The back plate of a walking exoskeleton carries a battery and circuit boards on its rear face. Its windows must be closed on the side toward the wearer.

Datum: x from the plate's midline, y up from the hip axis.
- The plate is flat and 250 mm wide. Its top edge is at y 388, with 40 mm corner radii.
- Windows to close: x -92 to 92, y 158 to 214; x 5 to 70 on both sides, y 255 to 355; x 81 to 112 on both sides, y 244 to 335; x -38 to 38, y 366 to 382.
- Screws that pass through into the plate: M4 at x ±118, y 172 and 282; M5 at x ±102 and ±118, y 227.
- Keep clear of the plate below y 126.
- Up to 57 V behind it. A foam back pad presses on it from the front. Sweat and wiping.
- 100 a year.

The part has to insulate, and to span openings up to 184 × 56 mm without being pushed in by the pad. I use 0.5 mm PET sheet. 57 V would allow a far thinner film, so stiffness and resistance to puncture decide the thickness.

The outline follows the plate: 250 mm wide, up to y 388, with the same 40 mm corners. That leaves 13 mm of sheet beside the outer windows and 6 mm above the top one for bonding. The lower edge is at y 134, 24 mm below the lowest window and clear of the zone to be left free.

Four holes of 4.5 mm and four of 5.5 mm pass the screws. The blank is flat, so a laser cuts outline and holes in one go, and 100 a year need no die.

CAD program (FreeCAD, mm):

```python
"""Back barrier."""

import FreeCAD as App
import Part
from FreeCAD import Vector

CLEAR = {3: 3.4, 4: 4.5, 5: 5.5, 6: 6.6, 8: 8.2}
BACK_W = 250
BACK_Y = (47, 388)
BARRIER_T, BARRIER_Y = 0.5, 134  # an insulating sheet seals the plate's windows toward the wearer, from this height up
SHELL_R = 40
WAIST_Y = 227
WAIST_SCREWS = [(118, -55), (118, 55)]
STAY_SCREWS = (102, 118)


def upright_edges(shape, y):
    """The edges along z at this y."""
    return [e for e in shape.Edges if e.BoundBox.ZLength > BARRIER_T / 2 and abs(e.CenterOfMass.y - y) < 0.01]


def both_sides(points):
    return [(s * x, y) for x, y in points for s in (-1, 1)]


BELT_SCREWS = {4: WAIST_SCREWS, 5: [(x, 0) for x in STAY_SCREWS]}
BELT_TAPS = {d: both_sides([(x, WAIST_Y + y) for x, y in points]) for d, points in BELT_SCREWS.items()}

sheet = Part.makeBox(BACK_W, BACK_Y[1] - BARRIER_Y, BARRIER_T, Vector(-BACK_W / 2, BARRIER_Y, 0))
sheet = sheet.makeFillet(3, upright_edges(sheet, BARRIER_Y))
sheet = sheet.makeFillet(SHELL_R, upright_edges(sheet, BACK_Y[1]))

holes = [
    Part.makeCylinder(CLEAR[d] / 2, BARRIER_T + 2, Vector(x, y, -1))
    for d, points in BELT_TAPS.items()
    for x, y in points
]

result = sheet.cut(holes)
Part.show(result)
```
